Two motor cables leave a robot's cast shoulder through its side wall, and this part holds their glands and closes the wall round them against dust and splashes. Measured from the shoulder axis (x forward, z up, in mm), the M16 x 1.5 gland sits at (−213, −113) and the M12 x 1.5 gland at (−182, −106), each over an 18 mm hole in the wall; M5 threads in the machined wall lie at (−190, −74), (−160, −113), (−205, −143) and (−236, −118). Another plate comes within 13.2 mm of the screw at (−205, −143), a sheet guard is clamped under the screw at (−190, −74), and 1,000 are needed a year.

A gland needs a thread and a flat face for its seal. If the casting itself were tapped for the glands, one torn thread would spoil it, so a small plate carries the threads.

It is 4.76 mm S235, which gives the 1.5 mm threads about three turns. The blank is laser-cut, then drilled and tapped M16 and M12 in a jig, and painted.

The outline is a four-sided band drawn round the screws with an 8 mm radius at each. That leaves 5.25 mm of metal round the 5.5 mm holes, keeps the plate as small as its screws allow, and stays 5.2 mm clear of the neighbouring plate. Both wall holes lie inside the lines between the four screws, so the plate is pressed down all round them. Pressure alone does not keep water out of a metal joint, so the plate is laid on a bead of flange sealant, and thread locker closes the M5 threads, which pass through the wall. The face is flat, so the guard's foot lies directly on it.

The model, in build123d:

```python
"""Upper gland plate. Its x and y are x forward and z up from the shoulder axis; it lies on the wall at z = 0, and z points out of the wall."""

import math
from collections import namedtuple
from build123d import *

WORLD = Location()
STOCK = 2
EDGE = 0.4
FACE_MILL = 63
CLEAR = {3: 3.4, 4: 4.5, 5: 5.5, 6: 6.6, 8: 9, 10: 11}
THICK_PLATE = 4.76
Facing = namedtuple("Facing", "side level window above", defaults=(None, STOCK))
Bore = namedtuple("Bore", "side level points d depth rough fit above", defaults=(0, False, 0))
Spigot = namedtuple("Spigot", "side level points d depth outer")
Pocket = namedtuple("Pocket", "side level outline depth")
Contour = namedtuple("Contour", "side level outline depth outer")
Flat = namedtuple("Flat", "side level span")
Pad = namedtuple("Pad", "side level points orbit")  # faced at the bottom of a narrow room
Sink = namedtuple("Sink", "side level points d depth")  # ends in the drill's point
Radial = namedtuple("Radial", "place d depth tap", defaults=(False,))  # a jig-drilled hole, down from its place


def polar(radius, angle, about=(0, 0)):
    return about[0] + radius * math.cos(math.radians(angle)), about[1] + radius * math.sin(math.radians(angle))


def bearing_of(point, seen_from=(0, 0)):
    return math.degrees(math.atan2(point[1] - seen_from[1], point[0] - seen_from[0]))


def outward(side):
    return Vector(*(float(side[0] + "1") * (axis == side[1]) for axis in "XYZ"))


def sign(side):
    return 1 if side[0] == "+" else -1


def plane(side, level):
    return {"X": Plane.YZ.offset(level), "Y": Plane.XZ.offset(-level), "Z": Plane.XY.offset(level)}[side[1]]


def seat(side, level, point):
    """A place on that side of a piece, with z pointing out of it."""
    flat = plane(side, level)
    return Location(Plane(flat.from_local_coords(point), x_dir=flat.x_dir, z_dir=outward(side)))


def disc(d, at=(0, 0)):
    return Face(Wire.make_circle(d / 2, Plane(origin=(*at, 0))))


def polygon(points, radius=0):
    face = Face(Wire.make_polygon([(*p, 0) for p in points]))
    return face.fillet_2d(radius, face.vertices()) if radius else face


def oblong(u0, v0, u1, v1, radius=0):
    return polygon([(u0, v0), (u1, v0), (u1, v1), (u0, v1)], radius)


def wrap(circles, grow=0):
    """The outline of a band laid anticlockwise round circles (u, v, radius); one with a negative radius presses it from outside."""
    circles = [(u, v, r + grow) for u, v, r in circles]
    pairs = list(zip(circles, circles[1:] + circles[:1]))
    leave = [bearing_of(b, a) - math.degrees(math.acos((a[2] - b[2]) / math.dist(a[:2], b[:2]))) for a, b in pairs]
    edges = []
    for k, (a, b) in enumerate(pairs):
        start, sweep = leave[k - 1], (leave[k] - leave[k - 1]) % 360 - 360 * (a[2] < 0)
        edges.append(Edge.make_three_point_arc(*(polar(a[2], start + sweep * t, a) for t in (0, 0.5, 1))))
        edges.append(Edge.make_line(polar(a[2], leave[k], a), polar(b[2], leave[k], b)))
    return Face(Wire(edges))


def prism(side, level, outline, to):
    return Solid.extrude(plane(side, level) * outline, outward("+" + side[1]) * (to - level))


def spun(points, radius=0):
    """A solid about z from a half section of (diameter, z), or of (diameter, z, radius) where a corner is rounded."""
    section = polygon([(d / 2, z) for d, z, *_ in points])
    for d, z, *own in points:
        if d and (own or radius):
            section = section.fillet_2d(own[0] if own else radius, [section.vertices().sort_by_distance((d / 2, z))[0]])
    return Solid.revolve(Plane.XZ * section, 360, Axis.Z)


def rod(d, z0, z1, at=(0, 0)):
    return Solid.make_cylinder(d / 2, z1 - z0, Plane(origin=(*at, z0)))


def swept(cut):
    """The room that a machined feature clears."""
    if isinstance(cut, Radial):
        return [rod(cut.d, -cut.depth, 1).moved(cut.place)]
    way = sign(cut.side)
    if isinstance(cut, Facing):
        window = oblong(*cut.window, 16) if cut.window else oblong(-900, -900, 900, 900)
        return [prism(cut.side, cut.level, window, cut.level + way * (cut.above + 1))]
    if isinstance(cut, Pad):
        return [rod(FACE_MILL + 2 * cut.orbit, 0, STOCK + 1).moved(seat(cut.side, cut.level, p)) for p in cut.points]
    if isinstance(cut, Flat):
        return [prism(cut.side, cut.level, oblong(-6, cut.span[0], 6, cut.span[1]), cut.level + way * 3)]
    floor = cut.level - way * cut.depth
    if isinstance(cut, Pocket):
        return [prism(cut.side, floor, cut.outline, cut.level + way)]
    if isinstance(cut, Contour):
        return [prism(cut.side, floor, disc(cut.outer) - cut.outline, cut.level + way)]
    top = getattr(cut, "above", 0)
    if isinstance(cut, Spigot):
        section = [(cut.d, -cut.depth), (cut.outer, -cut.depth), (cut.outer, 0), (cut.d - 2 * EDGE, 0), (cut.d, -EDGE)]
    elif isinstance(cut, Sink):
        section = [(0, -cut.depth - 0.3 * cut.d), (cut.d, -cut.depth), (cut.d, 0), (0, 0)]
    elif isinstance(cut, Bore) and cut.fit:
        section = [(0, -cut.depth), (cut.d, -cut.depth), (cut.d, -EDGE), (cut.d + 2 * EDGE, 0), (0, 0)]
    else:
        section = [(0, -cut.depth), (cut.d, -cut.depth), (cut.d, top), (0, top)]
    return [spun(section).moved(seat(cut.side, cut.level, p)) for p in cut.points]


def machine(cuts, frame=WORLD):
    """Takes machined features off the piece that is being built."""
    for cut in cuts:
        add([room.moved(frame) for room in swept(cut)], mode=Mode.SUBTRACT, clean=False)


def pierced(outline, *holes):
    """An outline less groups of holes, each (diameter, points)."""
    return outline.cut(*(disc(d, p) for d, points in holes for p in points)).face()


UPPER_GLANDS, UPPER_SCREWS = [(-213, -113), (-182, -106)], [(-190, -74), (-160, -113), (-205, -143), (-236, -118)]


def upper_plate_outline():
    return pierced(wrap([(*p, 8) for p in (UPPER_SCREWS[1], UPPER_SCREWS[0], UPPER_SCREWS[3], UPPER_SCREWS[2])]), (CLEAR[5], UPPER_SCREWS))


UPPER_PLATE_JIG = [Radial(Pos(*p, THICK_PLATE), d, THICK_PLATE, tap=True) for p, d in zip(UPPER_GLANDS, (16, 12))]
outline = upper_plate_outline()
thickness = THICK_PLATE
cuts = UPPER_PLATE_JIG

with BuildPart() as piece:
    extrude(outline, thickness, dir=(0, 0, 1))
    machine(cuts)

result = piece.part
```
